The hip drive needs a hard stop at each end of its swing; this is the fixed half. Measure from the hip axis and the reducer's flange face, z = 0.

The reducer has a register 48 across and 4.5 high, and ten M3 screws on a 56 circle, with heads 3 high. A moving arm turns above, from z = 6.5 to 11.3. It is 22 wide, with 3 mm buffers on both flanks between 20 and 35 from the axis, and swings 67.5° each way. The drive's 22 N m press a buffer with 800 N.

A 3 mm dowel sets the angle: 36.5 from the axis, on the swing's middle, halfway between two screws. It reaches a plate 18.5 below.

Keep clear of a 5 mm sensor at radius 39.5, 52.5° to either side of the middle, and of the case wall, 43 from the axis beside the stops. We need 400 a year, alike for left and right.

A plain ring under the reducer's own screws needs no room of its own. It is 3 mm thick, so the screw heads end at z = 6.0 and the arm passes 0.5 above them. The 48.1 bore centres it on the register.

Two posts rise to the arm's upper face, so they meet the buffers over their full height. Their faces stand 14 mm off the arm's middle line at each end of the swing: half the arm and one buffer. Each post is 8 × 15 mm. 800 N act 5.9 mm above the ring, which gives 800 × 5.9 / 160 mm³ = 29 MPa, far below the yield of 6061-T6. The 3 mm ring beside the post is the weaker section. At its mid-thickness the moment is 800 × 7.4 = 5920 N mm. Shared by the ring's two sides, each 8.45 mm wide less a 3.4 mm screw hole, that gives 5920 / (2 × 7.6 mm³) = 390 MPa if flange and screw heads lend no support. 6061-T6 yields at about 275 MPa, so in that alloy the ring would depend on their support, which is not proven. It must be made of 7075-T6 instead, which yields at about 500 MPa, and it must not be made thinner.

The ring is 65 across, too small to reach the dowel, so a 9 mm wide lug carries it. That also keeps the rim clear of the sensor.

Milling from plate makes bore, posts and holes in one set-up, which keeps the stops true to the axis. The seat is faced in a second.

CAD program (FreeCAD, mm):

```python
"""Stop ring. It is piloted on the reducer's case, under all ten of its screws; the dowel in its lug finds one hole in the plate below. Here z = 0 is that plate's face, so the reducer's flange face lies at z = 18.5; Y points to the swing's middle."""

import FreeCAD as App
import Part
from FreeCAD import Vector
from math import cos, hypot, radians, sin

SIDES = (-1, 1)
HIP_RANGE = (-15, 120)
CLEAR = {2.5: 2.9, 3: 3.4, 4: 4.5, 5: 5.5}
LEAD_IN = 0.3
PRESS = 0.02
REDUCER_PCD = 56
REDUCER_SCREWS = 10
REDUCER_FLANGE = 18.5
REDUCER_FACE = 25
STOP_RING_BORE, STOP_RING_D, STOP_RING, STOP_POST, STOP_REACH = 48.1, 65, 3, 8, (20, 35)
STOP_ARM = 4.76
STOP_ARM_WIDTH = 22
STOP_BUFFER = 3
CLOCK_PIN_D = 3
RING_PIN_R = 36.5
RING_LUG = 9
HIP_SWING = (HIP_RANGE[1] - HIP_RANGE[0]) / 2


def polar(radius, angle):
    return radius * cos(radians(angle)), radius * sin(radians(angle))


def ring(pcd, count, start=0, at=(0, 0)):
    """The places of a bolt circle."""
    return [(at[0] + x, at[1] + y) for x, y in (polar(pcd / 2, start + k * 360 / count) for k in range(count))]


REDUCER_HOLES = ring(REDUCER_PCD, REDUCER_SCREWS)
ARM_TOP = REDUCER_FACE + STOP_ARM
RING_TOP = REDUCER_FLANGE + STOP_RING


def stop_posts(z, height):
    (near, far), face = STOP_REACH, STOP_ARM_WIDTH / 2 + STOP_BUFFER
    posts = []
    for s in SIDES:
        x = -s * (face + STOP_POST / 2)
        post = Part.makeBox(STOP_POST, far - near, height, Vector(x - STOP_POST / 2, near, z))
        uprights = [e for e in post.Edges if abs(e.CenterOfMass.z - z - height / 2) < 0.01]
        post = post.makeFillet(1, uprights)
        posts.append(post.rotated(Vector(0, 0, 0), Vector(0, 0, 1), s * HIP_SWING))
    return posts


def stop_ring_plate():
    # The disc's seam is turned into the lug, clear of the filleted corners
    disc = Part.makeCylinder(STOP_RING_D / 2, STOP_RING, Vector(0, 0, REDUCER_FLANGE))
    disc = disc.rotated(Vector(0, 0, 0), Vector(0, 0, 1), 90)
    lug = Part.makeBox(RING_LUG, RING_PIN_R, STOP_RING, Vector(-RING_LUG / 2, 0, REDUCER_FLANGE))
    lug_end = Part.makeCylinder(RING_LUG / 2, STOP_RING, Vector(0, RING_PIN_R, REDUCER_FLANGE))
    plate = disc.multiFuse(stop_posts(REDUCER_FLANGE, STOP_RING) + [lug, lug_end]).removeSplitter()
    corners = [e for e in plate.Edges
               if abs(hypot(e.CenterOfMass.x, e.CenterOfMass.y) - STOP_RING_D / 2) < 0.01
               and abs(e.CenterOfMass.z - REDUCER_FLANGE - STOP_RING / 2) < 0.01]
    return plate.makeFillet(2.5, corners)


collar = stop_ring_plate().multiFuse(stop_posts(RING_TOP, ARM_TOP - RING_TOP)).removeSplitter()

collar = collar.cut(Part.makeCylinder(STOP_RING_BORE / 2, STOP_RING, Vector(0, 0, REDUCER_FLANGE)))
collar = collar.cut(Part.makeCone(STOP_RING_BORE / 2 + LEAD_IN, STOP_RING_BORE / 2, LEAD_IN, Vector(0, 0, REDUCER_FLANGE)))

for places, d in ((REDUCER_HOLES, CLEAR[3]), ([(0, RING_PIN_R)], CLOCK_PIN_D - PRESS)):
    for x, y in places:
        collar = collar.cut(Part.makeCylinder(d / 2, STOP_RING + 2, Vector(x, y, REDUCER_FLANGE - 1)))

result = collar
Part.show(result)
```
